- Seals a round snap-in lid on a robot arm's elbow against steam and wiping water.
- Seat: a flat ledge in an aluminium housing, from Ø64 to Ø70. Take it as the datum.
- The lid's flat rim stops 1.0 mm above the ledge and covers it from Ø63 to Ø69.8.
- Four thin plastic hooks, just inside Ø64, hold the lid; the gasket must not push hard on them or get in their way.
- At one place a 6 mm wide notch in the outer wall lets a blade in, level with the ledge.
- It must stay in place when the lid is off, and close again after many openings.
- Needed: 1,200 a year.

A soft closed-cell foam suits a 1 mm gap and weak hooks; solid rubber would push far harder for the same squeeze. I cut the ring by laser from self-adhesive sheet, so it needs no tool and stays on the ledge when the lid comes off.

The sheet is 1.5 mm thick, and the lid presses it to 1.0 mm. That third takes up unevenness in lid and ledge.

The ring runs from Ø64.4 to Ø67.6. Its inner edge stands 0.2 mm back from the opening, clear of the hooks once they are in. Its width of 1.6 mm keeps the closing force down, and leaves 1.2 mm of bare ledge outside it, so a blade in the notch meets the lid before it meets the foam.

The part in FreeCAD (millimetres):

```python
"""Lid gasket."""

import FreeCAD as App
import Part
from FreeCAD import Vector

LEAD_IN = 0.4
GASKET_W = 1.6
CAP_FOAM = 1.5
LID_HOLE = 64


def sleeve(bore, outside, z0, z1):
    base = Vector(0, 0, z0)
    outer = Part.makeCylinder(outside / 2, z1 - z0, base)
    return outer.cut(Part.makeCylinder(bore / 2, z1 - z0, base))


bore = LID_HOLE + LEAD_IN
thickness = CAP_FOAM

result = sleeve(bore, bore + 2 * GASKET_W, 0, thickness)
Part.show(result)
```
